Above a quadcopter's body, a satellite receiver needs a flat platform, away from the power wiring.

1. Four M3 posts carry the platform, on a rectangle of 50 mm across by 74 mm lengthwise about its centre.
2. Receiver and wiring weigh 0.15 kg. A landing multiplies this by three.
3. Receivers differ in size and are fixed with ties or small screws, so several fixing positions are wanted.
4. Wires come up from below and must not be chafed or shorted.
5. It sits high on the craft, so mass counts.
6. It is removed from above with a hexagon key.
7. Yearly need: 1,000.

The load is small: 0.15 × 9.8 × 3 = 4.4 N. Taken at the middle of the 74 mm span, it gives about 82 N·mm. At the weakest section at least 29 mm of width is left, so a 1.5 mm sheet sees under 8 MPa. That is low for phenolic laminate, which also insulates the wires and is light and cheap. The deck is routed flat.

The outline is 60 × 85 mm, 5 to 5.5 mm beyond the post centres, with rounded corners. A 10 mm hole in the middle passes the receiver's cable. Square rims, with no break at all, can chafe the cable, so both are chamfered by 0.3 mm. Four triangular windows round it save mass and take ties.

Two sets of 2.5 mm holes, on 35 × 47 mm and 45 × 55 mm, give a choice of fixing points for different receivers.

The part in build123d (millimetres):

```python
"""Deck."""

from build123d import *

SHEET = 1.5
M3_CLEAR = 3.2
INSIDE_R = 1.1  # the least inside corner of a routed plate
DECK_GRID = (50, 74)
DECK, DECK_BORE = (60, 85, 5.5), 10
BORE_BREAK = 0.3  # on both rims: spares the cable
DECK_WINDOW = (9.5, 20, 10.5)  # apex, base, half width
DECK_HOLES, DECK_HOLE_D = [(35, 47), (45, 55)], 2.5
QUADRANTS = [(1, 1), (-1, 1), (-1, -1), (1, -1)]


def four(x, y):
    """A point and its mirror images in both axes."""
    return [(i * x, j * y) for i, j in QUADRANTS]


DECK_POINTS = four(DECK_GRID[0] / 2, DECK_GRID[1] / 2)


def rounded(corners):
    """A polygon through (x, y, radius) corners."""
    with BuildSketch(mode=Mode.PRIVATE) as shape:
        Polygon(*[c[:2] for c in corners], align=None)
        for x, y, r in corners:
            if r:
                fillet(shape.vertices().sort_by_distance((x, y, 0))[0], r)
    face = shape.sketch.face()
    return face if face.normal_at().Z > 0 else -face


apex, base, half = DECK_WINDOW
window = rounded([(apex, 0, INSIDE_R), (base, -half, INSIDE_R), (base, half, INSIDE_R)])
with BuildPart() as plate:
    with BuildSketch():
        RectangleRounded(*DECK)
        Circle(DECK_BORE / 2, mode=Mode.SUBTRACT)
        with PolarLocations(0, 4):
            add(window, mode=Mode.SUBTRACT)
        for grid in DECK_HOLES:
            with GridLocations(*grid, 2, 2):
                Circle(DECK_HOLE_D / 2, mode=Mode.SUBTRACT)
        with Locations(*DECK_POINTS):
            Circle(M3_CLEAR / 2, mode=Mode.SUBTRACT)
    extrude(amount=SHEET)
    chamfer([e for e in plate.edges().filter_by(GeomType.CIRCLE) if abs(e.radius - DECK_BORE / 2) < 0.01], BORE_BREAK)

result = plate.part
```
